This plate carries the feed motor on the left roller arm of a harvester head.

- Datum: motor axis on the mounting face; x outboard, y up.
- Motor: 215 mm pilot, 18 mm flange, M16 screws on a 268 mm circle at 56, 73, 90, 107 and 124° and the same five below.
- Roller press: 39 kN level, 147 mm ahead of the face. Peak torque 2.2 kNm.
- Arm box behind: 316 mm high, octagonal outboard.
- Pivot tube: 90 mm, axis at x −133, 115 mm behind the face.
- A link's eye, 29 mm radius, turns at x −119 in the plate's own plane, y 117 to 142. Its lower lug starts at y 101.
- Roller guard: three M12 screws at 186 mm radius, at 0 and ±45°.
- 300 a year, outdoors.

The roller's overhang governs: 39 kN × 147 mm is 5.7 kNm, which puts about 15 kN on each outermost motor screw. A 20 mm S355 plate gives an M16 × 35 screw 17 mm of thread behind the 18 mm flange.

The outline follows the octagonal box, with a segment of 206 mm radius added outboard to back the guard and its three 13.5 mm holes. The pilot bore is 215.6 mm.

The link's eye needs the same space as the upper inner corner, so that corner is notched. The notch begins at y 91, 10 mm below the lug, and its edge at x −88 clears the eye by 2 mm. The price is only 5 mm of steel beside the nearest M16 thread.

Laser cutting suits a shape with this many openings; the motor holes are then tapped, and the plate is welded to the arm.

CAD program (CadQuery, mm):

```python
"""Left face plate."""

from math import cos, radians, sin, tan
import cadquery as cq

ROLLER_Z = 772
OCTAGON = 316
FACE_T = 20
ARM_LUG_Z = (808, 873)
MOTOR_PILOT = 215
MOTOR_PCD = 268
MOTOR_SCREW_ANGLES = [middle + 17 * k for middle in (90, 270) for k in range(-2, 3)]
GUARD_R = 214
GUARD_ARC = 110
GUARD_SCREW_R = 186


def toward(r, angle):
    return (r * cos(radians(angle)), r * sin(radians(angle)))


FACET = OCTAGON * tan(radians(22.5))
GUARD_SCREWS = [toward(GUARD_SCREW_R, angle) for angle in (-45, 0, 45)]


def sector(r, arc):
    return (
        cq.Workplane("XY")
        .lineTo(*toward(r, -arc / 2))
        .threePointArc((r, 0), toward(r, arc / 2))
        .close()
        .extrude(FACE_T)
    )


half, facet, step = OCTAGON / 2, FACET / 2, ARM_LUG_Z[1] - 10 - ROLLER_Z
inner = [(-facet, half), (-88, half - 23), (-88, step), (-half, step)]  # notched for the link

result = (
    cq.Workplane("XY")
    .polyline([(facet, -half), (half, -facet), (half, facet), (facet, half), *inner, (-half, -half)])
    .close()
    .extrude(FACE_T)
    .edges("|Z").edges("<X").edges("<Y")
    .fillet(20)
    .union(sector(GUARD_R - 8, GUARD_ARC))
    .faces(">Z")
    .workplane(origin=(0, 0, 0))
    .hole(MOTOR_PILOT + 0.6)
    .pushPoints([toward(MOTOR_PCD / 2, angle) for angle in MOTOR_SCREW_ANGLES])
    .hole(16)
    .pushPoints(GUARD_SCREWS)
    .hole(13.5)
)
```
